A small robot's drive motor has a gearbox with brass plates that lies in a pocket in the printed body. This part holds it down.

Datum: x from the gearbox's inner end toward the side wall, y from the shaft's axis, z from the beds beside the pocket.
- Gearbox: x 0 to 9, 12 mm wide, top at z 0.1. Its three plates, 0.7 thick, start at x 0, 3.8 and 8.3.
- The motor's thin steel can starts at x 0 and runs inward; it must not be pressed.
- Beds: from y ±6.2 to at least ±11.2, each with a 1.75 mm hole, 10 deep, at x 3.7, y ±8.6.
- Side wall at x 7.3, with a recess 12.4 wide reaching x 9. A ledge higher up reaches in to x 6.3, and the part must get past it from above.
- Load: the wheel lifts the outer plate with up to 27 N.
- 600 a year.

The clamp has to reach all three plates and yet pass a ledge that reaches further in than the outer one. It is therefore a flat bar with a nose: it goes down 3 mm inward of its place, then slides out until the 12 mm nose sits in the wall's recess, which also locates it.

It ends flush with the gearbox at x 0, so the can stays free. The gearbox stands 0.1 mm above the beds, so the screws nip the plates first and then seat the bar.

The bar is 22.4 mm long and 5 thick. The outer plate lies beyond the screws, so they pull with 27 × 8.55/3.7 = 62 N together. Over their 17.2 mm spacing that gives 62 × 17.2/4 = 267 N mm; on 8.8 × 5²/6 = 37 mm³ it is 7 MPa. Two 2.2 x 13 tapping screws get 8 mm of hold.

It is filament-printed solid in PLA, with the bearing face on the bed to make it flat.

The model, in build123d:

```python
"""Motor clamp. Bears on the three plates of one gearbox, clear of the motor's can; its nose locates it in the wall's recess.
Here x counts from the robot's middle, so the gearbox's inner end, the brief's x 0, lies at x 18.5."""

from build123d import *

TUB_W = 60
WALL = 2.5
SIDE_WALL = 4.2
INNER = TUB_W / 2 - SIDE_WALL
PLAY = 0.2
LEAD_IN = 0.5
CLEAR_D = 2.5
MOTOR_W = 12
GEARBOX_L = 9
MOTOR_FACE = TUB_W / 2 - WALL
BED_HALF = 11.2
GEARBOX_X = MOTOR_FACE - GEARBOX_L
CLAMP_T = 5
CLAMP_R = 2
CLAMP_SCREWS = [(22.2, s * 8.6) for s in (1, -1)]

with BuildPart() as clamp:
    with BuildSketch() as plan:
        with Locations((GEARBOX_X, 0)):
            RectangleRounded(INNER - PLAY - GEARBOX_X, 2 * BED_HALF, CLAMP_R, align=(Align.MIN, Align.CENTER))
            Rectangle(GEARBOX_L - PLAY, MOTOR_W, align=(Align.MIN, Align.CENTER))
        chamfer(plan.vertices().group_by(Axis.X)[-1], LEAD_IN)
    extrude(amount=CLAMP_T)
    with Locations([(x, y, CLAMP_T) for x, y in CLAMP_SCREWS]):
        Hole(CLEAR_D / 2)

result = clamp.part
```
